Fixed body of a 70 mm robot joint. Depths run from its front face, angles from the motor leads.
- Front: a 2.4 mm gear brim on a 64 mm circle. Eight M3 link screws from 22.5° end in the housing; four M2.5 x 20 from 45° enter from the rear and thread into the gear beyond the brim.
- Front plate: 59 mm, depth 0 to 4; eight M2 on 54.6 mm from 0°.
- Stator: 50 mm, 4.5 to 12.5.
- Brake: 56 mm, seated at 20.4; three M2 from 90° and a 2 mm dowel at 198°, on 51.8 mm. Three lobes (0 to 60°, repeating every 120°) reach radius 26.3 and forward to 15.4.
- Leads: three, 7.3 mm wide together, to radius 31.3, rearward from 13.
- Cover: seats at 36.5, spigot 56.4 mm; four M2.5 on 61.2 mm from 22.5°.
- Cap: eight radial M3 at 23, from 22.5°.

Shock 70 N m. 1,000 yearly.

Nearly every interface is round and on one axis, so I turn the housing from 6061-T6 tube and mill the rest. At 1,000 a year a casting die would save little, as all the seats need cutting anyway.

A web with a 48 mm bore stands between stator and brake. It gives the stator a 1 mm shoulder and the brake its seat and threads. Three bays in the web clear the brake's lobes by 0.5 mm.

A 4.5 mm head on the 64 mm circle would leave 0.75 mm of skin, so the gear screws lie in open slots 6 mm wide. The slots end at depth 13.5, which puts 20 - 13.5 - 2.4 = 4.1 mm of screw in the gear. The wall behind them is 1.3 mm.

The leads get a channel 10.4 mm wide, with 3.4 mm of wall outside it. To carry 70 N m by friction at 0.15, each link screw needs 1.8 kN, so their threads are 6.5 mm deep. Clear anodising protects the outside.

The model, in FreeCAD:

```python
"""Housing. Its axis is z, which rises toward the rear. The front face lies at z = 16, so a depth is z - 16; the motor's leads are at +x."""

import math
import FreeCAD as App
import Part
from FreeCAD import Vector

BODY_D = 70
CORE = {1.6: 1.25, 2: 1.6, 2.5: 2.05, 3: 2.5}  # tap drills
CLEAR = {1.6: 1.8, 2: 2.2, 2.5: 2.7, 3: 3.2}  # ISO 273, fine, but medium for M1.6
HOUSING_Z = 16
MOUNT_PCD = 64
MOUNT_HOLES = 8
MOUNT_START = 22.5
STATOR_D = 50
STACK_Z = 20.5
STACK = 8
STACK_END_Z = STACK_Z + STACK
BRAKE_PLATE_Z, BRAKE_PLATE_T, ARMATURE_T, DISC_T, LINING_T, BRAKE_GAP = 31.4, 2, 1.3, 0.5, 0.5, 0.2
DISC_Z = BRAKE_PLATE_Z + BRAKE_PLATE_T + LINING_T
ARMATURE_Z = DISC_Z + DISC_T + LINING_T
BRAKE_Z = ARMATURE_Z + ARMATURE_T + BRAKE_GAP
BRAKE_D = 56
BRAKE_BACK_Z = 42.4
LOBE_R, LOBE_W, LOBE_PLAY = 23.3, 6, 1  # a lobe of armature and plate carries a spacer and two springs
SPRINGS = 6
BRAKE_SCREWS = 3
SEAT_SCREWS, SEAT_PCD, SEAT_START, SEAT_THREAD, SEAT_DRILL = 3, 51.8, 90, 4.6, 5.2  # they draw the body onto the housing's shoulder
DOWEL_D = 2
DOWEL_ANGLE = 198
DOWEL_PLAY = 0.1
DOWEL_DRILL = 4
REAR_Z = 52.5
SLOTS, SLOT_W, SLOT_Z, SLOT_FLOOR_D, SLOT_START = 4, 6, 29.5, 59, 45
RADIAL_Z, RADIAL_SINK_D = 39, 3.7
MOUNT_THREAD, MOUNT_DRILL = 6.5, 8
PLATE_D = 59
PLATE_BACK_Z = 20
PLATE_SCREWS = 8
PLATE_PCD = 54.6
PLATE_THREAD = 5
PLATE_DRILL = 6
WEB_D, LOBE_FLOOR_Z, REAR_BORE = 48, 30.9, 56.4
CHANNEL_W, CHANNEL_R, CHANNEL_Z, CHANNEL_CORNER = 10.4, 31.6, 28.8, 3.2  # the motor's leads pass the brake inside the wall
COVER_SCREWS, COVER_PCD, COVER_START, COVER_THREAD, COVER_DRILL = 4, 61.2, 22.5, 5.5, 7
HOUSING_OUTSIDE = [(BODY_D, HOUSING_Z, 0.4), (BODY_D, REAR_Z, 0.3)]
HOUSING_INSIDE = [(PLATE_D, HOUSING_Z, 0.3), (PLATE_D, PLATE_BACK_Z), (STATOR_D, PLATE_BACK_Z, 0.3), (STATOR_D, STACK_END_Z), (WEB_D, STACK_END_Z),
                  (WEB_D, BRAKE_Z), (BRAKE_D, BRAKE_Z), (BRAKE_D, BRAKE_BACK_Z), (REAR_BORE, BRAKE_BACK_Z + 0.6), (REAR_BORE, REAR_Z, 0.4)]
AXIS = Vector(0, 0, 1)


def chamfered(outside, inside):
    """The corners of a turned shape's half section with its chamfers: up the outside, then down the bore."""
    rows = [*outside, *inside[::-1]]
    points = [Vector(row[0] / 2, 0, row[1]) for row in rows]
    corners = []
    for k, (row, p) in enumerate(zip(rows, points)):
        near = (points[k - 1], points[(k + 1) % len(rows)])
        corners += [p + (q - p).normalize() * row[2] for q in near] if len(row) > 2 else [p]
    return corners


def half_section(outside, inside):
    corners = chamfered(outside, inside)
    return Part.Face(Part.makePolygon(corners + corners[:1]))


def polar(radius, angle, z=0):
    return Vector(radius * math.cos(math.radians(angle)), radius * math.sin(math.radians(angle)), z)


def around(shape, count, start=0):
    """Copies of a shape evenly spaced round the axis."""
    return [shape.rotated(Vector(), AXIS, start + 360 * k / count) for k in range(count)]


def open_pockets(z, pcd, count, width, depth, start=0):
    """Round-ended pockets on a bolt circle that run out through the rim."""
    r, h = pcd / 2, width / 2
    a, b = Vector(r, h, z), Vector(r, -h, z)
    c, d = Vector(r + width + 4, -h, z), Vector(r + width + 4, h, z)
    outline = Part.Wire([
        Part.Arc(a, Vector(r - h, 0, z), b).toShape(),
        Part.LineSegment(b, c).toShape(),
        Part.LineSegment(c, d).toShape(),
        Part.LineSegment(d, a).toShape(),
    ])
    return around(Part.Face(outline).extrude(Vector(0, 0, depth)), count, start)


def bolt_circle(z, pcd, count, d, depth, start=0):
    """Holes on a bolt circle; a negative depth goes down."""
    return [Part.makeCylinder(d / 2, abs(depth), polar(pcd / 2, start + 360 * k / count, z), Vector(0, 0, math.copysign(1, depth)))
            for k in range(count)]


def radial_pocket(z, inner, outer, width, corner, depth):
    """A pocket with rounded corners that lies along +x."""
    box = Part.makeBox(outer - inner, width, depth, Vector(inner, -width / 2, z))
    upright = [e for e in box.Edges if e.BoundBox.ZLength > depth / 2]
    return box.makeFillet(corner, upright)


def arc_slot(z, radius, width, start, end):
    h = width / 2
    middle = (start + end) / 2
    a, b = polar(radius + h, start, z), polar(radius + h, end, z)
    c, d = polar(radius - h, end, z), polar(radius - h, start, z)
    return Part.Face(Part.Wire([
        Part.Arc(a, polar(radius + h, middle, z), b).toShape(),
        Part.Arc(b, polar(radius, end, z) + polar(h, end + 90), c).toShape(),
        Part.Arc(c, polar(radius - h, middle, z), d).toShape(),
        Part.Arc(d, polar(radius, start, z) + polar(h, start - 90), a).toShape(),
    ]))


def lobes(z, width, depth):
    """The brake's three lobes, each from one spring to the next."""
    lobe = arc_slot(z, LOBE_R, width, 0, 360 / SPRINGS).extrude(Vector(0, 0, depth))
    return around(lobe, BRAKE_SCREWS)


housing = half_section(HOUSING_OUTSIDE, HOUSING_INSIDE).revolve(Vector(), AXIS, 360)
# slots for the gear screws
housing = housing.cut(open_pockets(SLOT_Z, SLOT_FLOOR_D + SLOT_W, SLOTS, SLOT_W, REAR_Z - SLOT_Z, SLOT_START))
housing = housing.cut(bolt_circle(HOUSING_Z, MOUNT_PCD, SLOTS, CLEAR[2.5], SLOT_Z - HOUSING_Z, SLOT_START))
# bays for the brake's lobes, and the channel for the motor's leads
housing = housing.cut(lobes(LOBE_FLOOR_Z, LOBE_W + LOBE_PLAY, BRAKE_Z - LOBE_FLOOR_Z))
housing = housing.cut(radial_pocket(CHANNEL_Z, WEB_D / 2 - 2 * CHANNEL_CORNER, CHANNEL_R, CHANNEL_W, CHANNEL_CORNER, REAR_Z - CHANNEL_Z))
# tapped holes for the link, the front plate, the brake and the cover
for z, way, pcd, count, start, size, thread, drill in (
        (HOUSING_Z, 1, MOUNT_PCD, MOUNT_HOLES, MOUNT_START, 3, MOUNT_THREAD, MOUNT_DRILL),
        (PLATE_BACK_Z, 1, PLATE_PCD, PLATE_SCREWS, 0, 2, PLATE_THREAD, PLATE_DRILL),
        (BRAKE_Z, -1, SEAT_PCD, SEAT_SCREWS, SEAT_START, 2, SEAT_THREAD, SEAT_DRILL),
        (REAR_Z, -1, COVER_PCD, COVER_SCREWS, COVER_START, 2.5, COVER_THREAD, COVER_DRILL)):
    housing = housing.cut(bolt_circle(z, pcd, count, size, way * thread, start))
    housing = housing.cut(bolt_circle(z, pcd, count, CORE[size], way * drill, start))
housing = housing.cut(bolt_circle(BRAKE_Z, SEAT_PCD, 1, DOWEL_D + DOWEL_PLAY, -DOWEL_DRILL, DOWEL_ANGLE))
# radial M3 holes for the link's cap
mouth, inward = Vector(BODY_D / 2 + 1, 0, RADIAL_Z), Vector(-1, 0, 0)
sink_r = RADIAL_SINK_D / 2 + 1
housing = housing.cut(around(Part.makeCylinder(3 / 2, BODY_D / 4, mouth, inward), MOUNT_HOLES, MOUNT_START))
housing = housing.cut(around(Part.makeCone(sink_r, 0, sink_r, mouth, inward), MOUNT_HOLES, MOUNT_START))

result = housing.removeSplitter()
Part.show(result)
```
